The part carries the power electronics of a UV-C robot above its battery, and steers cooling air. Datum: x from the centreline, y rearward from the frame's cross line.

- Rests on 20 mm wide cross rails at y = −140 and 80, and on a bulkhead flange with M5 nuts at x = −100, 0, 100, y = 174.
- Carries 8.1 kg of units with M4 screws. Three are finned ballasts, 90 × 250 mm, at x = −98, 0, 98, y = −112.
- Posts 20 × 40 mm pass at x = ±165, y = −150 and 90; a mast 90 × 60 mm at y = 220.
- Two battery skids hang below at x = ±100, on M5 screws at y = −205, −140 and 80. Together they push up with 190 N at y = −166.
- M4 screws also hold a door lock at x = ±21, y = −270, and a battery catch at x = 50, y = −256 and −238.
- Cables pass at six places.
- An M4 screw from below, at x = −115, y = 207, bonds the battery's negative pole to the plate.
- Fans above the rear must draw air past the ballasts.
- Room: cover walls at x = ±196, rear panels at y = 278, door at y = −297. The cover is lowered over the plate, and ahead of y = −101 its feet and side sensors reach in as far as x = ±180.
- 100 a year.

This is a flat plate with many holes, so it is laser cut from 6061-T6. At 4.76 mm thick it takes about six turns of an M5 thread, and every unit screws straight into it without loose nuts.

The air sets the outline. From y = −96 back to 277 the plate is 386 mm wide, which leaves 3 mm to the cover on each side and 1 mm to the rear panels. Little air can slip round it there. Slots 8 mm wide open exactly in the 8 mm gaps between the ballasts, and along their outer sides, so the air rises past the fins. The inner slots stop short of the front cross rail, which would block them.

Forward of that the plate narrows to 350 mm, with 70 mm corners, so the cover's feet pass it with 5 mm to spare on each side. The battery's 190 N acts only 16 mm ahead of the front rail, so it hardly bends the overhang.

The mast has 2 mm of clearance all round. Six 22 mm holes take snap-in cable bushes.

The part in FreeCAD (millimetres):

```python
"""Shelf."""

import FreeCAD as App
import Part
from FreeCAD import Vector

SIDES = (-1, 1)
UP = Vector(0, 0, 1)
PLATE_T = 4.76
FLANGE_HOLE = 16
CLEAR = {3: 3.4, 4: 4.5, 5: 5.5, 6: 6.6, 8: 9, 10: 10.5, 12: 13}
MAST_PLAY = 2
LOCK_Y = -270
LOCK_HOLES = [(-21, 0), (21, 0)]
SHELF_HALF = 175
SHELF_FRONT = -282
BOND_SPOT = (-115, 207)
BAFFLE_HALF, BAFFLE_FRONT, BAFFLE_REAR, BAFFLE_R = 193, -96, 277, 57  # the shelf's rear part fills the shell, so the fans draw their air past the ballasts
INTAKE_W, INTAKES = 8, [(49, -182, 56), (49, -60, 130), (148, -57, 124)]  # slots along the ballasts' fins: place and length
MODULE = 20
POST_X = 165
POST_YS = (-150, 90)
CROSS_YS = (POST_YS[0] + MODULE / 2, POST_YS[1] - MODULE / 2)
BULKHEAD_Y = 158
BULKHEAD_XS = (-100, 0, 100)
BULKHEAD_HOLES = [(x, BULKHEAD_Y + FLANGE_HOLE) for x in BULKHEAD_XS]
BUSH_HOLE = 22
FLOOR_BUSHES = [(s * 72, 235) for s in SIDES]
SHELF_BUSHES = [(-55, -264), (-134, 209), (-62, 203), (101, 207), *FLOOR_BUSHES]
TOP_SKID_X = 100
TOP_SKID_HOLES = (-205, *CROSS_YS)
PAWL_X = 50
PAWL_Y = -248
CHANNEL_HOLES = [(0, -8), (0, 10)]
MAST_W = 90
MAST_D = 60
MAST_R = 4
MAST_Y = 220
UNITS = {
    "Ballast": ((90, 250, 62), (90, 274), [(s * 35, k * 131) for s in SIDES for k in SIDES], [(0, -60), (0, 40), (-25, 108), (25, 108)], [(x, -112) for x in (-98, 0, 98)]),
    "Contactor": ((44, 44, 52), (68, 44), [(-28, 0), (28, 0)], [(-11, 13), (-11, -13), (13, 0)], [(-110, 56), (-35, 56)]),
    "Inrush limiter": ((44, 44, 32), (68, 44), [(-28, 0), (28, 0)], [(-11, 0), (11, 13)], [(-120, 135), (-48, 135)]),
    "Main converter": ((90, 56, 34), (114, 56), [(s * 51, k * 18) for s in SIDES for k in SIDES], [(-32, -14), (32, -14), (32, 14)], [(95, 130)]),
    "Stop converter": ((40, 44, 26), (40, 68), [(0, -28), (0, 28)], [(-9, -10), (9, 10)], [(10, 124)]),
    "Safety relay": ((90, 24, 70), (114, 24), [(-51, 0), (51, 0)], [(15 * k - 37.5, 0) for k in range(6)], [(70, 52)]),
    "Computer": ((130, 105, 30), (154, 105), [(s * 71, k * 40) for s in SIDES for k in SIDES], [], [(0, -95)]),
    "Motor driver": ((150, 97, 28), (174, 97), [(s * 81, k * 35) for s in SIDES for k in SIDES], [], [(0, -20)]),
    "Gyroscope": ((30, 30, 14), (54, 30), [(-21, 0), (21, 0)], [], [(0, 70)]),
}


def unit_holes(*names):
    return [(x0 + x, y0 + y) for name in names for x0, y0 in UNITS[name][4] for x, y in UNITS[name][2]]


def holes(points, d, depth):
    return [Part.makeCylinder(d / 2, depth, Vector(x, y, 0)) for x, y in points]


def line(x1, y1, x2, y2):
    return Part.makeLine(Vector(x1, y1, 0), Vector(x2, y2, 0))


def arc(x, y, r, start, end):
    return Part.makeCircle(r, Vector(x, y, 0), UP, start, end)


def plan(half, front, rear, front_r, rear_r, x=0):
    """A level outline with one corner radius at the front and another at the rear."""
    left, right = x - half, x + half
    return Part.Face(Part.Wire([
        line(left + front_r, front, right - front_r, front),
        arc(right - front_r, front + front_r, front_r, 270, 360),
        line(right, front + front_r, right, rear - rear_r),
        arc(right - rear_r, rear - rear_r, rear_r, 0, 90),
        line(right - rear_r, rear, left + rear_r, rear),
        arc(left + rear_r, rear - rear_r, rear_r, 90, 180),
        line(left, rear - rear_r, left, front + front_r),
        arc(left + front_r, front + front_r, front_r, 180, 270),
    ]))


def slot(x, y, length, width):
    """A round-ended slot along y."""
    r = width / 2
    reach = length / 2 - r
    return Part.Face(Part.Wire([
        line(x + r, y - reach, x + r, y + reach),
        arc(x, y + reach, r, 0, 180),
        line(x - r, y + reach, x - r, y - reach),
        arc(x, y - reach, r, 180, 360),
    ]))


def mast_plan(play):
    """An opening for the mast."""
    return plan(MAST_W / 2 + play, MAST_Y - MAST_D / 2 - play, MAST_Y + MAST_D / 2 + play, MAST_R + play, MAST_R + play)


SHELF_UNITS = ("Ballast", "Contactor", "Inrush limiter", "Main converter", "Stop converter", "Safety relay")
LOCK_SHELF_HOLES = [(x, LOCK_Y + y) for x, y in LOCK_HOLES]
SHELF_HOLES = [(s * TOP_SKID_X, y) for s in SIDES for y in TOP_SKID_HOLES]
CHANNEL_SHELF_HOLES = [(PAWL_X + x, PAWL_Y + y) for x, y in CHANNEL_HOLES]


def make_shelf():
    thickness = UP * PLATE_T
    shelf = plan(SHELF_HALF, SHELF_FRONT, 0, 70, 10).extrude(thickness)
    baffle = plan(BAFFLE_HALF, BAFFLE_FRONT, BAFFLE_REAR, 10, BAFFLE_R).extrude(thickness)
    shelf = shelf.fuse(baffle).removeSplitter()

    openings = []
    for y, outward in zip(POST_YS, (4, 0)):
        for s in SIDES:
            openings.append(plan(MODULE / 2 + 1 + outward, y - MODULE - 1, y + MODULE + 1, 2, 2, s * (POST_X + outward)))
    for x, y, length in INTAKES:
        for s in SIDES:
            openings.append(slot(s * x, y, length, INTAKE_W))
    openings.append(mast_plan(MAST_PLAY))

    cutters = [opening.extrude(thickness) for opening in openings]
    for points, d in ((BULKHEAD_HOLES, CLEAR[5]), (SHELF_HOLES, 5), (SHELF_BUSHES, BUSH_HOLE), (unit_holes(*SHELF_UNITS) + LOCK_SHELF_HOLES + CHANNEL_SHELF_HOLES + [BOND_SPOT], 4)):
        cutters += holes(points, d, PLATE_T)
    return shelf.cut(cutters)


result = make_shelf()
Part.show(result)
```
